Needed: 400 a year of the link that swings in a welding robot's wrist fork and carries the last, twisting axis below it.

Datum: wrist centre; y left (the bend axis), z up.
- Bend reducer's output, right: face y = −46, 148 mm pilot 5 deep; fifteen M10 and three 10 mm pin holes on 124.
- Journal cartridge, left: 80 mm spigot, face y = 55, eight M5 on 92.
- Twist reducer, below: seat z = −148, 160 mm spigot, twelve M8 on 174.
- Gear cartridge above that reducer: 80 mm, 102 mm flange, seat z = −100, four M5 on 92.
- Two bevel gears, 78 mm across, mesh at the centre in grease.
- The fork's arms come from behind, 144 mm deep, and end in round heads about the bend axis, of 114 mm radius (right, beyond y = −66) and 94 (left, beyond y = 70). The left arm's hub, 166 mm across, reaches in to y = 57, and the bend reducer's fixed case, 160 mm across, to y = −52. The link, given here as it hangs down, swings between them ±120° from straight ahead.
- Peak torque: 2.5 kN m in bend, 1.5 in twist.

Four seats and a gear room must fit between two fork arms. Ductile iron gives slim walls with strong threads: the left hub has only 12.5 mm round its 80 mm bore. It is sand cast, and mould and core box both part on the plane of the two axes.

The reducer offers fifteen screw holes, but the gear cartridge passes in front of the lowest four. I use the other eleven. At 45 kN each they hold 11 × 45 × 0.12 × 0.062 = 3.7 kN m by friction, against 2.5, and two reamed holes take 10 mm pins as a reserve.

Below the neck the casting widens to 192 mm for the twist reducer. Its shoulder is drawn in to 170 mm at the top, so that it passes the sides of the fork arms, by 3 mm, at both ends of the swing. Flutes in the neck let the lowest screws in.

Two threaded ports take plugs for filling and draining the grease. Two small reamed holes serve a zero gauge.

CAD program (CadQuery, mm):

```python
"""Bend housing. J5 is the bend axis, J6 the twist axis."""

import math
import cadquery as cq

J5_FACE_Y = -46
J6_FACE_Z = -198
DRAFT = 1.5  # degrees
STOCK = 3  # on cast faces that are machined
LEAD = 0.5  # lead-in chamfers
PLAY = 0.1  # over size, in large seats that an end mill cuts for bought units
ZERO_FORK = 6
PITCH = {3: 0.5, 4: 0.7, 5: 0.8, 6: 1, 8: 1.25, 10: 1.5, 12: 1.75, 16: 2, 20: 2.5}
CLEAR = {3: 3.4, 4: 4.5, 5: 5.5, 6: 6.6, 8: 9, 10: 11, 12: 13.5, 16: 17.5, 20: 22}
DRILL_POINT = 0.18  # length of a 140 degree point, in diameters
X, Y, Z = (1, 0, 0), (0, 1, 0), (0, 0, 1)
CENTRE = [(0, 0)]


def polar(radius, degrees):
    return radius * math.cos(math.radians(degrees)), radius * math.sin(math.radians(degrees))


def circle_of(diameter, angles, first=0):
    """Places on a bolt circle: a number of them, or a list of angles."""
    angles = [first + 360 * k / angles for k in range(angles)] if isinstance(angles, int) else angles
    return [polar(diameter / 2, a) for a in angles]


def point(axis, at, w):
    return {X: (w, at[0], at[1]), Y: (at[0], w, at[1]), Z: (at[0], at[1], w)}[axis]


def across(axis, w=0):
    return cq.Workplane({X: "YZ", Y: "XZ", Z: "XY"}[axis], origin=point(axis, (0, 0), w))


def oblong(u0, u1, v0, v1):
    return [(u0, v0), (u1, v0), (u1, v1), (u0, v1)]


def bends(corners):
    """For each corner: the corner, the ways in and out, its radius and the angle that it turns left."""
    for before, corner, after in zip([corners[-1], *corners], corners, [*corners[1:], corners[0]]):
        here = cq.Vector(*corner[:2])
        into, out = (here - cq.Vector(*before[:2])).normalized(), (cq.Vector(*after[:2]) - here).normalized()
        yield here, into, out, corner[2] if len(corner) > 2 else 0, math.atan2(into.cross(out).z, into.dot(out))


def arcs(corners):
    """Start, middle and end of the rounding at each corner. Roundings that would overlap just meet."""
    rounds = list(bends(corners))
    wanted = [radius * math.tan(abs(turn) / 2) for *_, radius, turn in rounds]
    share = [(rounds[k][0] - rounds[k - 1][0]).Length / max(wanted[k] + wanted[k - 1], 1e-9) for k in range(len(rounds))]
    for k, (here, into, out, radius, turn) in enumerate(rounds):
        radius *= min(1, share[k], share[(k + 1) % len(rounds)])
        reach = radius * math.tan(abs(turn) / 2)
        rise = (out - into).normalized() * (radius / math.cos(turn / 2) - radius) if reach else cq.Vector()
        yield here - into * reach, here + rise, here + out * reach


def outline(plane, corners):
    """The closed outline, drawn on a workplane."""
    rounds = list(arcs(corners))
    here = rounds[0][0]
    sketch = plane.moveTo(here.x, here.y)
    for start, middle, end in rounds:
        if (start - here).Length > 1e-6:
            sketch = sketch.lineTo(start.x, start.y)
        if (end - start).Length > 1e-6:
            sketch = sketch.threePointArc((middle.x, middle.y), (end.x, end.y))
        here = end
    return sketch.close()


def turned(profile, axis=Z, at=(0, 0)):
    """A turned piece, from its diameters and their places along the axis."""
    half = [(c[0] / 2, *c[1:]) for c in profile]
    plane = cq.Workplane({X: "YX", Y: "XY", Z: "XZ"}[axis], origin=point(axis, at, 0))
    return outline(plane, half).revolve(360, (0, 0, 0), (0, 1, 0))


def lofted(sections, axis):
    wires = [outline(across(axis, w), corners).val() for w, corners in sections]
    return cq.Workplane(obj=cq.Solid.makeLoft(wires, True))


def parted(u0, u1, v0, v1, axis, reach):
    """A cast block: full size at the parting, and drawn in both ways from it."""
    drawn = reach * math.tan(math.radians(DRAFT))
    ends = oblong(u0 + drawn, u1 - drawn, v0 + drawn, v1 - drawn)
    return lofted([(-reach, ends), (0, oblong(u0, u1, v0, v1)), (reach, ends)], axis)


class Cut:
    def __init__(self, kind, size, axis, start, end, at=CENTRE):
        self.kind, self.size, self.axis = kind, size, axis
        self.start, self.end, self.at = start, end, at


def thread_pitch(cut):
    return 1 if cut.kind == "port" else PITCH[cut.size]


def cut_profile(cut):
    """The turned shape that a round cut takes away."""
    d, way = cut.size, math.copysign(1, cut.end - cut.start)
    if cut.kind in ("tap", "port"):
        core, floor = d - thread_pitch(cut), cut.end + way * 2 * thread_pitch(cut)
        return [(0, cut.start), (d, cut.start), (d, cut.end), (core, cut.end), (core, floor), (0, floor + way * core * DRILL_POINT)]
    if cut.kind == "ream":
        core, floor = d - 0.2, cut.end + way * 0.5
        return [(0, cut.start), (d, cut.start), (d, cut.end), (core, cut.end), (core, floor), (0, floor + way * core * DRILL_POINT)]
    if cut.kind == "bore":
        return [(0, cut.start), (d + 2 * LEAD, cut.start), (d, cut.start + way * LEAD), (d, cut.end), (0, cut.end)]
    return [(0, cut.start), (d, cut.start), (d, cut.end), (0, cut.end + way * d * DRILL_POINT * (cut.kind == "drill"))]


def machine(body, cuts):
    for cut in cuts:
        tools = [turned(cut_profile(cut), cut.axis, p).val() for p in cut.at]
        body = body.cut(cq.Workplane().newObject(tools))
    return body


class Reducer:
    def __init__(self, body, flange_z, case_bolts, cap, carrier_bolts):
        self.body, self.flange_z, self.case_bolts = body, flange_z, case_bolts
        self.cap, self.carrier_bolts = cap, carrier_bolts


WRIST_REDUCER = Reducer(body=160, flange_z=(36, 50), case_bolts=(174, 12, 8), cap=148, carrier_bolts=(124, tuple(a + b for a in (30, 150, 270) for b in range(-40, 41, 20)), 10))
CARRIER_PILOT = 5  # depth of the recess that centres a carrier


def case_bolts(r):
    return circle_of(*r.case_bolts[:2], first=180 / r.case_bolts[1])


CARTRIDGE_D, CARTRIDGE_CIRCLE, CARTRIDGE_FLANGE, CARTRIDGE_SEAT, LONGER = 80, 92, 102, 64, 36
JOURNAL_Y = 55
BEND_SCREWS = circle_of(WRIST_REDUCER.carrier_bolts[0], (-30, -10, 10, *range(50, 131, 20), 170, 190, 210))  # the J6 cartridge passes where the other four would stand
BEND_DOWELS = circle_of(WRIST_REDUCER.carrier_bolts[0], (30, 150))
JOURNAL_SCREWS = circle_of(CARTRIDGE_CIRCLE, 8, first=22.5)
BEND_NECK = [(-120, 84, -62, 67, 60), (-98, 68, -60, 60, 55), (-87, 62, -52, 53, 49), (-14, 47, -45, 50, 36)]  # z, half width, y from and to, radius
BEND_FLANGE_Y = -30
J6_SEAT_Z = J6_FACE_Z + WRIST_REDUCER.flange_z[1]
BEND_PORTS = [Cut("port", 10, Z, 52.5, 38, [(0, 10)]), Cut("port", 10, X, -81, -50, [(0, -112)])]
BEND_HOUSING_CUTS = [
    Cut("mill", 190, Y, J5_FACE_Y - CARRIER_PILOT - 3 * STOCK, J5_FACE_Y - CARRIER_PILOT),
    Cut("bore", WRIST_REDUCER.cap + PLAY, Y, J5_FACE_Y - CARRIER_PILOT, J5_FACE_Y),
    Cut("mill", 96, Y, J5_FACE_Y, J5_FACE_Y + 0.5),  # so that the carrier bears on its rim
    Cut("drill", CLEAR[10], Y, J5_FACE_Y, BEND_FLANGE_Y + 1, BEND_SCREWS),
    Cut("ream", 10, Y, J5_FACE_Y, BEND_FLANGE_Y + 3, BEND_DOWELS),
    Cut("mill", 116, Y, JOURNAL_Y + STOCK, JOURNAL_Y),
    Cut("bore", CARTRIDGE_D, Y, JOURNAL_Y, 20),
    Cut("sink", 17, Y, BEND_FLANGE_Y + 3, BEND_FLANGE_Y - 1, BEND_SCREWS),
    Cut("tap", 5, Y, JOURNAL_Y, JOURNAL_Y - 14, JOURNAL_SCREWS),
    Cut("mill", 200, Z, J6_SEAT_Z - STOCK, J6_SEAT_Z),
    Cut("bore", WRIST_REDUCER.body + PLAY, Z, J6_SEAT_Z, -126),
    Cut("tap", 8, Z, J6_SEAT_Z, J6_SEAT_Z + 14, case_bolts(WRIST_REDUCER)),
    Cut("mill", CARTRIDGE_FLANGE + 2, Z, -126, -CARTRIDGE_SEAT - LONGER),
    Cut("bore", CARTRIDGE_D, Z, -CARTRIDGE_SEAT - LONGER, -22),
    Cut("tap", 5, Z, -CARTRIDGE_SEAT - LONGER, -90, circle_of(CARTRIDGE_CIRCLE, 4, first=45))]
BEND_ZEROS = [Cut("ream", ZERO_FORK, Z, 94, 86, [(0, -45)]), Cut("ream", ZERO_FORK, X, -96, -88, [(0, -139)])]


def bend_housing_casting():
    bend = turned([(0, -60), (188, -60), (188, -38, 4), (140, BEND_FLANGE_Y + 4), (0, BEND_FLANGE_Y + 4)], Y)
    bend = bend.intersect(parted(J5_FACE_Y - CARRIER_PILOT - STOCK - 2, BEND_FLANGE_Y + 2.5, -120, 120, X, 100))
    bend = bend.union(across(Y, -40).circle(105 / 2).extrude(-(JOURNAL_Y + STOCK + 40)))
    bend = bend.union(turned([(0, -112), (170, -118, 6), (192, -128, 6), (192, -151), (0, -151)]))  # its shoulder clears the fork by 3 at both ends of J5
    bend = bend.union(lofted([(z, [(0, y0), (half, y0 + 2, radius), (half, y1 - 2, radius), (0, y1), (-half, y1 - 2, radius), (-half, y0 + 2, radius)]) for z, half, y0, y1, radius in BEND_NECK], Z))
    for side in (1, -1):  # flutes for the lowest screws
        flute = [(side * 44.5, -41, 9), (side * 44.5, -21, 9), (side * 70, -19), (side * 70, -43)]
        bend = bend.cut(outline(across(Y, BEND_FLANGE_Y + 1.5), flute).extrude(-(60 - BEND_FLANGE_Y - 1.5)))
    bend = bend.union(turned([(0, BEND_PORTS[1].start), (18, BEND_PORTS[1].start), (20, -60), (0, -60)], X, BEND_PORTS[1].at[0]))
    bend = bend.cut(turned([(0, -38), (83, -38, 16), (83, 40), (74, 44), (74, 80), (0, 80)], Y))
    return bend.cut(turned([(0, 0), (72, 0), (72, -103), (98, -103), (98, -129), (154, -129), (154, -170), (0, -170)]))


result = machine(bend_housing_casting(), BEND_HOUSING_CUTS + BEND_PORTS + BEND_ZEROS)
```
